Input shaft of a planetary gearhead in a servo. Depths are from the servo's mounting face.

- Three planets, 18 teeth, module 0.5, 25°, orbit radius 7.5 mm, depth 22.45 to 25.85. The carrier in front ends at 22.3.
- Case bore 7.6 mm, depth 26 to 28.
- Two ball bearings, bore 4 mm, inner rings 5.6 mm across, depth 28 to 36, bonded to the shaft.
- A plastic driving gear, depth 36.4 to 41, with a bore of 3.955 mm. A 1.5 mm cross pin at depth 37.2 drives it, in line with a tooth. A DIN 6799 clip for a 3.2 mm groove, 0.6 mm thick, holds it at depth 41.
- A fixed plate at depth 43.2.

Peak torque is 0.41 N·m at 375 rpm, with 28 N of tooth load on the driving gear. 4,000 a year.

The 7.5 mm orbit and 18-tooth planets leave a 12-tooth sun. I make it in one piece with the shaft: no joint fits between a 4.75 mm root and a 4 mm bearing.

The blank is turned from 16MnCr5, hobbed, case-hardened, and ground on the journal. The teeth run from depth 22.45 to 27.6, past the planets and into the case bore, with 0.3 mm round their tips. A 4.7 mm neck follows. It is just under the root circle, so the hob runs out over it, and it gives the bearing a shoulder inside its 5.6 mm inner ring.

The journal is 3.975 mm, leaving room for the bond, and runs on to the end at 42.7. The plastic gear pushes onto it with 0.02 mm of interference. The cross hole takes about a third of the section's torsional strength, and 0.41 N·m still gives only some 50 MPa. The clip groove is 0.7 mm wide, for easy fitting.

CAD program (build123d, mm):

```python
"""Sun shaft."""

import math
from build123d import *

def polar(radius, angle, centre=(0, 0)):
    return (centre[0] + radius * math.cos(math.radians(angle)), centre[1] + radius * math.sin(math.radians(angle)))


BOND = 0.025
END_PLAY = 0.1
PLANET_PLAY = 0.15
EDGE = 0.3
TAIL_SEAT_Z = 31.0
MODULE, PRESSURE_ANGLE, BACKLASH = 0.5, 25, 0.03
SUN_TEETH = 12
OUTPUT_PLANET_W = 6.0
CARRIER_T = 2.5
DISC_T = 3.9
FRONT_BEARING, OUTPUT_BEARING, TAIL_BEARING, SUN_BEARING = (10, 22, 6, 13.8), (10, 19, 5, 12.9), (12, 21, 5, 14.9), (4, 9, 4, 5.6)
NOSE_Z = -5.5
SPACER_L = 3.8
FRONT_BEARING_Z = NOSE_Z
SPACER_Z = FRONT_BEARING_Z + FRONT_BEARING[2]
BACK_BEARING_Z = SPACER_Z + SPACER_L
NOSE_END = BACK_BEARING_Z + OUTPUT_BEARING[2]
DISC_Z = NOSE_END + 0.3
OUTPUT_PLANET_Z = DISC_Z + DISC_T + PLANET_PLAY
CARRIER_Z = OUTPUT_PLANET_Z + OUTPUT_PLANET_W + PLANET_PLAY
INPUT_PLANET_Z = CARRIER_Z + CARRIER_T + PLANET_PLAY
TAIL_END = TAIL_SEAT_Z + TAIL_BEARING[2]
SUN_BEARING_Z = TAIL_END - 2 * SUN_BEARING[2]
SUN_TEETH_END, SUN_END, SUN_PIN_Z, SUN_PIN_D, SUN_PIN_L = SUN_BEARING_Z - 0.4, 42.7, 37.2, 1.5, 10.0
SUN_CLIP_Z, SUN_CLIP = 41.0, (3.2, 7.0, 0.6)  # DIN 6799: groove, outside, thickness


def tip_d(teeth):
    return MODULE * (teeth + 2)


SUN_OUT = [(tip_d(SUN_TEETH), INPUT_PLANET_Z, EDGE), (tip_d(SUN_TEETH), SUN_TEETH_END), (4.7, SUN_TEETH_END), (4.7, SUN_BEARING_Z), (SUN_BEARING[0] - BOND, SUN_BEARING_Z), (SUN_BEARING[0] - BOND, SUN_END, EDGE)]


def contour(steps, inside=False):
    """(radius, z) along a turned contour, with its chamfers worked in."""
    out = []
    for k, (d, z, *cut) in enumerate(steps):
        here, face = Vector(d / 2, z), Vector(d / 2 + (1 if inside else -1), z)
        before = Vector(steps[k - 1][0] / 2, steps[k - 1][1]) if k else face
        after = Vector(steps[k + 1][0] / 2, steps[k + 1][1]) if k + 1 < len(steps) else face
        out += [here + (end - here).normalized() * cut[0] for end in (before, after)] if cut else [here]
    return [(p.X, p.Y) for p in out]


def section(outside, inside=None):
    """Half the section of a turned piece, to revolve about z."""
    bore = contour(inside, True) if inside else [(0, outside[0][1]), (0, outside[-1][1])]
    return Face(Wire.make_polygon([(r, 0, z) for r, z in contour(outside) + bore[::-1]]))


def flank(teeth, thicker, low, high):
    """(radius, angle from the tooth's middle) up one involute flank."""
    pitch, alpha = MODULE * teeth / 2, math.radians(PRESSURE_ANGLE)
    base, involute = pitch * math.cos(alpha), lambda a: math.tan(a) - a
    half = (math.pi * MODULE / 2 + thicker) / (2 * pitch) + involute(alpha)
    start = max(low, base)
    radii = [low] * (low < base) + [start + (high - start) * (k / 4) ** 1.5 for k in range(5)]
    return [(r, math.degrees(half - involute(math.acos(min(base / r, 1))))) for r in radii]


def gear_flank(teeth):
    return flank(teeth, -BACKLASH, MODULE * (teeth / 2 - 1.25), tip_d(teeth) / 2)


def toothed(teeth, side, z=0.0, phase=0.0):
    """The face inside a toothed outline with that flank, a tooth's middle at the angle phase."""
    edges, step = [], 360 / teeth
    for middle in (phase + k * step for k in range(teeth)):
        rise, fall = ([Vector(*polar(r, middle + way * a), z) for r, a in side] for way in (-1, 1))
        for points in (rise, fall):
            edges += [Edge.make_line(*points[:2])] * (len(points) > 5) + [Edge.make_spline(points[-5:])]
        edges.append(Edge.make_three_point_arc(rise[-1], Vector(*polar(side[-1][0], middle), z), fall[-1]))
        edges.append(Edge.make_three_point_arc(fall[0], *(Vector(*polar(side[0][0], middle + a), z) for a in (step / 2, step - side[0][1]))))
    return Face(Wire(edges))


def across(z, d, length, mode=Mode.SUBTRACT):
    with Locations((0, 0, z)):
        Cylinder(d / 2, length, rotation=(0, 90, 0), mode=mode)


def hobbed(teeth, outside):
    with BuildPart() as gear:
        revolve(section(outside), Axis.Z)
        extrude(toothed(teeth, gear_flank(teeth), outside[0][1] - 1), amount=outside[-1][1] - outside[0][1] + 2, dir=(0, 0, 1), mode=Mode.INTERSECT)
    return gear.part


blank = hobbed(SUN_TEETH, SUN_OUT)
with BuildPart() as shaft:
    add(blank)
    with BuildSketch(Plane.XZ):
        with Locations((SUN_CLIP[0] / 2, SUN_CLIP_Z)):
            Rectangle(1, SUN_CLIP[2] + END_PLAY, align=Align.MIN)
    revolve(axis=Axis.Z, mode=Mode.SUBTRACT)
    across(SUN_PIN_Z, SUN_PIN_D, SUN_PIN_L)

result = shaft.part
```
